Wires cross a robot joint through its hollow motor shaft. A tube that turns slowly with the joint's output must shield them and carry the ring that reports the output's angle. Distances run from the tube's output end.

- 0 to 5 mm: held in a Ø15 bore of an aluminium flange, against a stop with a Ø13 hole.
- 6.5 to 9.5 mm: a lip seal for a 15 mm shaft, turning with the motor shaft at up to 3,030 rpm.
- 91.7 to 95.7 mm: a ball bearing of 15 mm bore in the motor shaft.
- From 100.3 mm: the encoder ring, bore 14.5, 6 mm long, held by an M3 set screw 3.2 mm from its near face. Its air gap is 0.5 mm.
- The tube is pushed in through seal and bearing, encoder end first, behind a fitting cone.
- Inside: a 4 mm wire bundle that twists ±360°.
- 12,000 a year.

The seal's lip settles the material: it rubs at π × 0.015 × 3,030 / 60 = 2.4 m/s. I use drawn 42CrMo4 tube, turn both ends, harden it for the lip and grind it.

The outside has three diameters, rising toward the flange:

- Ø14.46 for the encoder ring, ending in a shoulder at 100.3 mm that sets the air gap;
- Ø14.99 for bearing and seal, so that the bearing slides on;
- Ø15.03 over the last 5 mm, a press fit of 0.03 mm in the flange.

In this order the tube enters through seal and bearing without forcing either, but only behind the fitting cone: the shoulder at 100.3 mm is a sharp step of 0.27 mm, which would cut the seal's lip. The cone's skirt covers the Ø14.46 seat up to the shoulder and is no wider than Ø14.99, so that it passes the bearing too. A flat, 0.3 mm deep, takes the set screw, so the ring can't turn and its burr doesn't jam it on removal.

The bore is Ø12. It leaves a 1.5 mm wall, 0.93 mm at the flat, and gives the 4 mm bundle room to twist. Both ends of the bore are chamfered for the wires.

The model, in FreeCAD:

```python
"""Large cable tube."""

import FreeCAD as App
import Part
from FreeCAD import Vector

SLIP = 0.02
TUBE_PRESS, TUBE_PLAY = 0.015, 0.005  # the cable tube in its flange (ISO 286 H7/s6) and in its bearing (g6)
BOARD_POST = 14
BOARD_THICK = 1.6
READER_THICK = 1
AIR_GAP = 0.5
RING_HUB = 6
RING_FLAT = 0.3
BOARD_TOP = BOARD_POST + BOARD_THICK
OUTPUT_RING_AT = BOARD_TOP + READER_THICK + AIR_GAP

# One size of joint module. Its axis is z, the cap at +z and the output at -z.
out = 67  # from the crossing of the axes to the output seam
web = 2.5  # outer face of the output flange, from the seam
tube_seat = 5
gear_face = 15  # from the seam
spline_length = 12
race_length = 18.7
hat_thick = 3.3
plate_thick = 2
stack = 16
winding = 5.5
stack_above_seat = 7
bulkhead = 4.5
tube_bearing_sizes = (15, 21, 4, 16.8)
tube_wall = 1.5

spline_at = gear_face - out
race_at = spline_at + spline_length
hat_at = race_at + race_length
plate_at = hat_at + hat_thick
seat = plate_at + plate_thick
stack_at = seat + stack_above_seat
stack_top = stack_at + stack
ceiling = stack_top + winding + 1
bearing_top = ceiling + bulkhead
deck = bearing_top + 1.5
tube_r = tube_bearing_sizes[0] / 2
tube_at = web + 0.8
ring_seat = tube_r - 0.25 - SLIP


def cable_tube_points():
    """From the encoder's seat, along the land for bearing and seal, to the end that is pressed into the flange."""
    shoulder, seat, land, tight = deck + OUTPUT_RING_AT + out - tube_at, ring_seat, tube_r - TUBE_PLAY, tube_r + TUBE_PRESS
    return [(seat - 0.2, shoulder + RING_HUB), (seat, shoulder + RING_HUB - 0.3), (seat, shoulder), (land, shoulder), (land, tube_seat + 0.5),
            (tight, tube_seat), (tight, 0.3), (tight - 0.3, 0)]


outside, bore = cable_tube_points(), tube_r - tube_wall
length = outside[0][1]
points = [(bore, length - 0.3), (bore + 0.3, length), *outside, (bore + 0.3, 0), (bore, 0.3)]
section = Part.Face(Part.makePolygon([Vector(r, 0, z) for r, z in points + points[:1]]))
tube = section.revolve(Vector(0, 0, 0), Vector(0, 0, 1), 360)

# flat for the set screw
flat = Part.makeBox(1, 2 * tube_r, RING_HUB, Vector(ring_seat - RING_FLAT, -tube_r, length - RING_HUB + 1))

result = tube.cut(flat)
Part.show(result)
```
